While a screwdriver pushes up on a thin ABS product with 260 N, this plate backs it. The datum lies midway between two 60 mm round stand-offs at x = ±57, y = 0, whose bases sit 12 mm above the plate's underside; M5 screws come up through them. Two 40 mm square blocks at x = ±79, y = -55 sit 11 mm above the underside, each with M5 threads 12 mm in front of and behind its centre and a 5 mm dowel at x = ±91, y = -67. Two jaws are screwed below with M5 at x = ±112, y = -58 and 37, and x = ±74, y = 37, on 5 mm pins at x = ±112, y = -42 and 21. The blocks' screws come up through the jaws too, with their heads sunk there. The driver works at x = 4, y = -2 to 38, under a 7 mm wide rib. The product slides in from the rear to y = 46, and two fingers must be able to pinch it there. The plate rides on a lift, so keep it light. Build rate: 60 a year.

Laminate weighs about half as much as aluminium and is kinder to ABS. The plate is 14 mm thick: 12 mm under the stand-offs plus a 2 mm seat round each.

A finger notch, 30 wide and 20 deep, ends 1.5 mm beside the rib, so every screw keeps its backing. Beside the notch 43 mm of width remain. There 260 N over the 114 mm span gives about 5 MPa, which is little for this material. In front of y = -13 no screw needs support, so the plate is open from x = -24 to 35, which saves some 70 g.

Laminate holds threads poorly, so the jaw screws get tapped M8 holes for brass inserts. The screws to the stand-offs get 16 mm seats for large washers. The right dowel hole is a slot, so that the two dowels don't fight over their spacing. A 30 degree ramp along the rear edge leads the product in. The stand-off seats, block seats and dowel holes are milled from above in one set-up; the washer seats, ramp and setting slot follow from below in a second.

The model, in CadQuery:

```python
"""Nest plate."""

import math
import cadquery as cq

SIDES = (-1, 1)
CLEARANCE = {3: 3.4, 5: 5.5, 8: 8.5}
CBORE_DEPTH = 5.5
WASHER_T = 1
WASHER_SEAT_D = 16
WASHER_SEAT = CBORE_DEPTH + WASHER_T
DOWEL_SLIP = 5.03
PIN_D = 5
INSERT_D = 8
LEAD_IN = 0.3
NEST_W, NEST_R, NEST_T = 250, 10, 14
NEST_FRONT, NEST_REAR = -75, 50
GAP_X = {-1: -24, 1: 35}  # sides of the screwdriver's opening
RECESS_R = 5
RECESS_Y = -13
MARK_X, MARK_W, MARK_H, MARK_DEPTH = 3.5, 1.6, 5, 2  # setting slot
FINGER_X, FINGER_W, FINGER_DEPTH = -16, 30, 20  # notch in which the workpiece is pinched
RAMP_H = 2
RAMP_ANGLE = 30
RAMP_SLOPE = math.tan(math.radians(RAMP_ANGLE))
JAW_SCREWS = [(112, -58), (112, 37), (74, 37)]
JAW_DOWELS = [(112, -42), (112, 21)]
BLOCK_W = 40
BLOCK_X = 79
BLOCK_SINK = 3
BLOCK_Y = NEST_FRONT + BLOCK_W / 2
BLOCK_LOWER_SCREWS = [(0, -12), (0, 12)]
BLOCK_LOWER_DOWELS = [(12, -12)]
SEAT_PLAY, SEAT_R, SEAT_RUN_ON, DOWEL_SLOT = 0.2, 3.5, 2, 7
DOME_X = 57
DOME_D = 60
DOME_SINK = 2


def seat(d, depth):
    """The room of a flat-bottomed seat with its lead-in, from z = 0 down."""
    return (
        cq.Workplane("XZ")
        .polyline([(0, 0), (d / 2 + LEAD_IN, 0), (d / 2, -LEAD_IN), (d / 2, -depth), (0, -depth)])
        .close()
        .revolve(360, (0, 0, 0), (0, 1, 0))
    )


def handed(points, sides=SIDES):
    """Points of the right side, for the sides asked for."""
    return [(side * x, y) for side in sides for x, y in points]


def on_blocks(points, sides=SIDES):
    return handed([(BLOCK_X + x, BLOCK_Y + y) for x, y in points], sides)


DOMES = handed([(DOME_X, 0)])
FINGER_SIDES = [FINGER_X + side * FINGER_W / 2 for side in SIDES]

TOP = cq.Workplane("XY", origin=(0, 0, NEST_T))
SEAT_FLOOR = cq.Workplane("XY", origin=(0, 0, NEST_T - BLOCK_SINK))
# x is reversed here, which leaves points on both sides in place
UNDERSIDE = cq.Workplane(cq.Plane(origin=(0, 0, 0), xDir=(-1, 0, 0), normal=(0, 0, -1)))


def nest_blank():
    half, left, right = NEST_W / 2, GAP_X[-1], GAP_X[1]
    (far, near), notch = FINGER_SIDES, NEST_REAR - FINGER_DEPTH
    return (
        cq.Workplane("XY")
        .polyline([
            (half, NEST_REAR), (near, NEST_REAR), (near, notch), (far, notch),
            (far, NEST_REAR), (-half, NEST_REAR), (-half, NEST_FRONT),
            (left, NEST_FRONT), (left, RECESS_Y), (right, RECESS_Y),
            (right, NEST_FRONT), (half, NEST_FRONT)])
        .close()
        .extrude(NEST_T)
        .edges("|Z").edges("not (<X or >X)").fillet(RECESS_R)
        .edges("|Z").edges("<X or >X").fillet(NEST_R)
    )


def block_seats():
    """The blocks' seats in the nest plate, open to the front."""
    length = BLOCK_W + 3 * SEAT_R
    y = NEST_FRONT + BLOCK_W + SEAT_RUN_ON - length / 2
    return (
        cq.Workplane("XY", origin=(0, 0, NEST_T - BLOCK_SINK))
        .pushPoints(handed([(BLOCK_X, y)]))
        .rect(BLOCK_W + 2 * SEAT_PLAY, length)
        .extrude(BLOCK_SINK)
        .edges("|Z").fillet(SEAT_R)
    )


def dowel_slot():
    """The right block's dowel only clocks the nest."""
    return (
        cq.Workplane("XY")
        .pushPoints(on_blocks(BLOCK_LOWER_DOWELS, [1]))
        .slot2D(DOWEL_SLOT, DOWEL_SLIP)
        .extrude(NEST_T)
    )


setting_slot = (
    cq.Workplane("XY")
    .center(MARK_X, RECESS_Y)
    .slot2D(2 * MARK_DEPTH, MARK_W, 90)
    .extrude(MARK_H)
)

# lead-in for the workpiece, under the rear edge
ramp = (
    cq.Workplane("YZ")
    .polyline([(NEST_REAR - RAMP_H / RAMP_SLOPE, 0), (NEST_REAR, 0), (NEST_REAR, RAMP_H)])
    .close()
    .extrude(NEST_W / 2, both=True)
)

nest = nest_blank().cut(block_seats())
for x, y in DOMES:
    nest = nest.cut(seat(DOME_D + 2 * SEAT_PLAY, DOME_SINK).translate((x, y, NEST_T)))

nest = (
    nest.cut(setting_slot)
    .cut(dowel_slot())
    .copyWorkplane(SEAT_FLOOR)
    .pushPoints(on_blocks(BLOCK_LOWER_DOWELS, [-1]))
    .cskHole(DOWEL_SLIP, DOWEL_SLIP + 2 * LEAD_IN, 90)
    .copyWorkplane(TOP)
    .pushPoints(on_blocks(BLOCK_LOWER_SCREWS))
    .hole(CLEARANCE[5])
    .copyWorkplane(UNDERSIDE)
    .pushPoints(DOMES)
    .cboreHole(CLEARANCE[5], WASHER_SEAT_D, WASHER_SEAT)
    .cut(ramp)
    .copyWorkplane(TOP)
    .pushPoints(handed(JAW_SCREWS))
    .hole(INSERT_D)
    .copyWorkplane(UNDERSIDE)
    .pushPoints(handed(JAW_DOWELS))
    .cskHole(PIN_D, PIN_D + 2 * LEAD_IN, 90)
)

result = nest
```
